Top frame for a heavy soil box. It keeps the four walls square while the box is filled and hoisted, and covers their joints. Datum: the middle of the box. The walls' outside is 930 x 520 mm. The long walls are 60 mm thick, the end walls 30 mm. Long walls have M10 threads at x = ±130 and ±390, y = ±230; end walls at x = ±450, y = 0 and ±120. Four lifting eyes with 35 mm collars screw into the long walls at x = ±200, y = ±230. They must seat on the wall itself, and slings pull each inward with 2.5 kN. The opening must stay at least 750 x 350 mm. Holding bolts with 24 mm heads stand on the floor plate at y = ±300, and their key comes straight down from above. In use the box sees 200 g, pressing the frame onto the walls. Three a year.

A frame in one piece keeps the corners square by itself; four strips would need corner joints. It is laser cut from 10 mm aluminium plate. Outside it measures 942 x 532 mm and inside 858 x 388 mm, so it laps 6 mm over the walls on both sides. That covers the joints, keeps the opening well above the minimum and leaves the holding bolts free for a key. Fourteen 11 mm holes match the M10 threads. Round each eye I cut a 52 mm hole, wide enough for the 35 mm collar to sit down on the wall, so the sling's pull goes into the wall and not through thin plate. That leaves 10 mm of frame on either side. The frame weighs 4.3 kg. The edges are broken on the router because hands reach over them, and the aluminium stays bare.

The model, in OpenSCAD:

```openscad
// Container rim.

$fn = 96;

BOX_X = 465;
BOX_Y = 260;
BOX_RIM_T = 10;
BOX_RIM_LIP = 6;
BOX_SIDE_T = 60;  // full of sand at 200 g the walls bow 0.4 at most
BOX_END_T = 30;
eps = 0.01;

function span(half_width) = [-half_width, half_width];

WALL_X = BOX_X - BOX_END_T / 2;
WALL_Y = BOX_Y - BOX_SIDE_T / 2;
BOX_ROOM_Y = BOX_Y - BOX_SIDE_T;
SIDE_SCREWS = [-390, -130, 130, 390];
END_SCREWS = [-120, 0, 120];
BOX_EYES = span(200);

function wall_screws(along_sides) = concat(
    [for (x = along_sides, y = span(WALL_Y)) [x, y]],
    [for (x = span(WALL_X), y = END_SCREWS) [x, y]]
);

RIM_SCREWS = wall_screws(SIDE_SCREWS);

module rounded_rectangle(width, height, r) {
    offset(r = r)
        square([width - 2 * r, height - 2 * r], center = true);
}

module container_rim() {
    linear_extrude(height = BOX_RIM_T)
        difference() {
            rounded_rectangle(2 * (BOX_X + BOX_RIM_LIP), 2 * (BOX_Y + BOX_RIM_LIP), 8);
            rounded_rectangle(2 * (BOX_X - BOX_END_T - BOX_RIM_LIP), 2 * (BOX_ROOM_Y - BOX_RIM_LIP), 15);
            for (p = RIM_SCREWS)
                translate(p) circle(r = 5.5);
            for (x = BOX_EYES, y = span(WALL_Y))
                translate([x, y]) circle(r = 26);
        }
}

container_rim();
```
